Wanted: the input gear for a small crawler's axles, two per truck, 10,000 a year.

Distances run along the pinion's axis from its crossing with the axle line, at 90°.

- Ring gear: 30 straight teeth, module 0.8, 25° pressure angle, with addendum 0.6 and profile shift −0.35 modules; the ratio is 3.75.
- Two 5 × 16 × 5 bearings, at 13–18 and 21–26 mm. A lip in the housing, between their outer rings, keeps the second from sliding toward the gear; the pinion must stop the first's inner ring.
- A driveshaft cup with a 5 mm bore slides on from 26 mm and has room for the shaft as far as 33.5 mm. A screw with a 2 mm plain end passes through cup and shaft at 30.4 mm.
- Torque: 1.6 N m with the motor stalled, in either direction, with shocks.
- Grease, some grit.

A ratio of 3.75 leaves only 8 teeth, and the torque on their mean radius of 2.7 mm makes about 590 N. Such small, heavily loaded teeth need case-hardened steel. So few teeth would also be undercut, so I give them a profile shift of +0.35 and an addendum of 1.2 modules, which matches the ring's short teeth. An addendum of 1.3 would leave the tips only 0.06 mm wide at the heel and 0.04 mm at the toe; hardened teeth need about a quarter of the module, 0.2 mm at the heel, or shocks chip them. At 1.2 modules the tips are 0.22 mm wide at the heel and 0.15 mm at the toe, and the contact ratio is still 1.2.

Metal injection moulding forms the bevel teeth and shank together, where cutting would need a bevel machine for every piece. The shank is moulded with stock, then hardened and ground to 4.98 mm so that bearings and cup slide on.

A 6.4 mm shoulder ends at 13 mm and stops the first bearing's inner ring. From 26.5 mm to the end at 33.5 the shank has a flat, with a 2.05 mm hole across it at 30.4 for the screw's plain end. At stall, torsion gives the plain shank 16T/πd³ = 66 MPa. Bending gives it more: with their separating force the teeth push sideways with about 650 N, 5.3 mm from the first bearing's middle, which makes 3.4 N m and 32M/πd³ = 280 MPa there. Together that is about 300 MPa, half of the 600 MPa or so at which the core of a case-hardened steel yields. Flat and hole lie beyond both bearings, where the load is mostly torsion; they raise its 66 MPa, but it stays far below what the steel carries.

CAD program (CadQuery, mm):

```python
"""Bevel pinion."""

from math import acos, atan, cos, degrees, hypot, pi, radians, sin, tan
import cadquery as cq

SHAFT, FLAT = 5, 2  # nominal: the shank, and its one flat from the axis
FIT = 0.02  # off a shaft that slides into a bearing or gear
JOURNAL = SHAFT - FIT
RING_D = 6.4
NOSE_BEARING_W = 5
BEVEL_MODULE, BEVEL_PINION, BEVEL_RING = 0.8, 8, 30
PINION_BEARINGS = (13, 21)
NOSE_END = PINION_BEARINGS[1] + NOSE_BEARING_W
CUP_LENGTH = 13
CUP_SCREW = 8.6
CUP_STOP = 5.5
PIN_HOLE = 2.05
PINION_JOINT = NOSE_END + CUP_LENGTH
BACKLASH = 0.08


def polar(r, angle):
    return r * cos(radians(angle)), r * sin(radians(angle))


def half_tooth(module, teeth, r, shift, pressure=20):
    """Half the angle that an involute tooth takes at radius r."""
    alpha, involute = radians(pressure), lambda a: tan(a) - a
    base = module * teeth / 2 * cos(alpha)
    return degrees((pi / 2 + 2 * shift * tan(alpha) - BACKLASH / module) / teeth + involute(alpha) - involute(acos(base / max(r, base))))


def bevel_tooth(teeth, mate, addendum, shift, face=3.8, past=0):
    """One straight bevel tooth on +X; the pitch cone's apex is the origin and it opens toward +Z."""
    cone, m = atan(teeth / mate), BEVEL_MODULE
    length, virtual = m * hypot(teeth, mate) / 2, teeth / cos(cone)
    pitch, outward = m * virtual / 2, cq.Vector(cos(cone), 0, -sin(cone))
    side = []
    for height in (m * (addendum - 2.4), m * (addendum - 1.3), m * (addendum - 0.6), m * addendum):
        half = half_tooth(m, virtual, pitch + height, shift, 25) + (1.5 if not side and teeth < mate else 0)
        side.append(polar(pitch + height, half))
    middle = cq.Vector(sin(cone), 0, cos(cone)) * length
    heel = [middle + outward * (u - pitch) + cq.Vector(0, v, 0) for u, v in side + [(u, -v) for u, v in side[::-1]]]
    ends = [cq.Wire.makePolygon([p * k for p in heel], close=True) for k in (1 + past / length, 1 - face / length)]
    return cq.Solid.makeLoft(ends, True)


PINION_FLAT, PINION_END = PINION_JOINT - CUP_LENGTH + 0.5, PINION_JOINT - CUP_STOP
CHAMFER = 0.3


def make_bevel_pinion():  # moulded and sintered, not cut
    shaft = (
        cq.Workplane("XZ")
        .polyline([
            (0, 8),
            (1.6, 8),
            (2.6, 12.3),
            (RING_D / 2, 12.35),
            (RING_D / 2, PINION_BEARINGS[0]),
            (JOURNAL / 2, PINION_BEARINGS[0]),
            (JOURNAL / 2, PINION_END - CHAMFER),
            (JOURNAL / 2 - CHAMFER, PINION_END),
            (0, PINION_END),
        ])
        .close()
        .revolve(360, (0, 0), (0, 1))
    )

    tooth = bevel_tooth(BEVEL_PINION, BEVEL_RING, 1.2, 0.35, past=0.5)  # a longer addendum would thin the tips to an edge
    teeth = cq.Workplane().newObject([
        tooth.rotate(cq.Vector(0, 0, 0), cq.Vector(0, 0, 1), 360 * k / BEVEL_PINION) for k in range(BEVEL_PINION)
    ])

    flat = (
        cq.Workplane("XY")
        .box(5, 10, PINION_END - PINION_FLAT, centered=(False, True, False))
        .translate((FLAT - FIT, 0, PINION_FLAT))
    )

    # Across the shaft's flat, for the screw pin that holds a drive cup on it.
    screw_pin_hole = (
        cq.Workplane("YZ", origin=(-SHAFT, 0, PINION_JOINT - CUP_SCREW))
        .circle(PIN_HOLE / 2)
        .extrude(2 * SHAFT)
    )

    return shaft.union(teeth).cut(flat).cut(screw_pin_hole)


result = make_bevel_pinion()
```
